- Presents the user's air and signal connections on top of a robot's forearm.
- Datum: the centre of a milled seat, 42 (x) by 40 (y), corners 4, 5 deep. Its middle is open below, 23 by 34. M3 threads at (±17, 0).
- To be carried: four push-in air unions with M6 x 0.75 threads, hexagons 8 across the flats and 9.24 across the corners, for 4 mm hose at up to 0.49 MPa.
- Also one 9-way D-sub socket: body 18 x 9.5 below, flange 30.8 x 12.5 x 0.8 above. Its two M3 jack posts are 25 apart, with studs 3.5 long.
- Hoses and wires arrive from below, through the opening.
- Users plug and unplug by hand.
- Dry indoor air; 1,000 pieces a year.

Five connectors have to share a 42 x 40 mm seat, and there is no room beneath for nuts. The plate therefore carries the threads itself.

Steel sheet of 3.04 mm gives the M6 x 0.75 unions four turns. Air at 0.49 MPa pushes each out with only 0.49 x π x 3² = 14 N. The jack posts' studs reach 2.7 mm below the top face, so they end inside the sheet.

The blank is 41.4 x 39.4 mm, which leaves 0.3 mm all round. The unions stand in a block, 13 x 11 mm between centres, on one side. The D-sub's 18.4 x 9.9 mm cut-out lies on the other. At least 0.6 mm remains between the socket's flange and the nearest union, however its hexagon ends up.

The laser cuts the outline, the cut-out and the screw holes without tooling. The six threads are drilled and tapped in a jig, and the plate is zinc plated.

The part in build123d (millimetres):

```python
"""Outlet plate."""

from typing import NamedTuple
from build123d import *

REAR = Vector(1, 0, 0)
CABLE = Vector(0, 1, 0)
UP = Vector(0, 0, 1)
HANGING = (Align.CENTER, Align.CENTER, Align.MAX)


class Holes(NamedTuple):
    """Like holes, by their mouths. kind: drill, ream or tap. A through hole's depth is the wall that it passes."""
    name: str
    points: list
    out: Vector
    d: float
    depth: float
    kind: str = "drill"
    blind: bool = False
    pitch: float = 0


class Recess(NamedTuple):
    """A milled recess with round corners, by the middle of its floor."""
    name: str
    at: Vector
    out: Vector
    length: float
    width: float
    r: float
    depth: float
    spin: float = 0


def facing(at, out, spin=0):
    """The place at a point whose z points along out."""
    across = CABLE if abs(out.X) > 0.99 else REAR - out * out.X
    return Plane(origin=at, x_dir=across, z_dir=out).location * Rot(0, 0, spin)


def spot(place, *point):
    """Where a point of a placed piece lies."""
    return (place * Pos(Vector(*point))).position


def grid(at, out, length, width=0):
    """Two points in a row, or the four corners of a rectangle."""
    return [spot(facing(at, out), u, v, 0) for u in sorted({-length / 2, length / 2}) for v in sorted({-width / 2, width / 2})]


PITCH = {2: 0.4, 2.5: 0.45, 3: 0.5, 4: 0.7, 5: 0.8, 6: 1, 8: 1.25}
CLEAR = {2: 2.4, 2.5: 2.9, 3: 3.4, 4: 4.5, 5: 5.5, 6: 6.6}
THICK = 3.04
OUTLET_SEAT = Recess("outlet plate seat", Vector(99, -18, 42), UP, 42, 40, 4, 5)
OUTLET_SCREWS = 34
UNION_THREAD, UNION_PITCH = 6, 0.75
OUTLET_UNIONS = Holes("air unions", grid((0, -6.5, THICK), UP, 13, 11), UP, UNION_THREAD, THICK, "tap", pitch=UNION_PITCH)
USER_SOCKET, USER_SOCKET_BODY = Vector(1, 10.5, THICK), (18, 9.5, 2.5)  # D-sub 9, IEC 60807-3; its body behind the flange: long, wide, corner
JACK_HOLES = Holes("jack screws", grid(USER_SOCKET, UP, 25), UP, 3, THICK, "tap")


def drill(*groups):
    """Cuts groups of holes into the piece that is being built."""
    for g in groups:
        with Locations(*[facing(p, g.out) for p in g.points]):
            Cylinder(g.d / 2, g.depth, align=HANGING, mode=Mode.SUBTRACT)
            if g.blind:
                Cylinder(core_size(g) / 2, core_depth(g), align=HANGING, mode=Mode.SUBTRACT)


def core_size(g):
    """The drill that goes before a tap or a reamer."""
    if g.kind == "tap":
        size = g.d - (g.pitch or PITCH[g.d])
        return round(size, 2) if size < 3 else round(size + 0.01, 1)
    return round(g.d - 0.2, 1) if g.kind == "ream" else g.d


def core_depth(g):
    return g.depth + {"tap": 2 * (g.pitch or PITCH.get(g.d, 1)), "ream": 0.8, "drill": 0}[g.kind]


def plate(blank, thickness, *drilling):
    with BuildPart() as piece:
        extrude(blank, thickness, dir=UP)
        drill(*drilling)
    return piece.part


def outlet_blank():
    with BuildSketch() as blank:
        RectangleRounded(OUTLET_SEAT.length - 0.6, OUTLET_SEAT.width - 0.6, OUTLET_SEAT.r)
        with GridLocations(OUTLET_SCREWS, 0, 2, 1):
            Circle(CLEAR[3] / 2, mode=Mode.SUBTRACT)
        with Locations((USER_SOCKET.X, USER_SOCKET.Y)):
            RectangleRounded(*[size + 0.4 for size in USER_SOCKET_BODY[:2]], USER_SOCKET_BODY[2], mode=Mode.SUBTRACT)
    return blank.sketch


result = plate(outlet_blank(), THICK, OUTLET_UNIONS, JACK_HOLES)
```
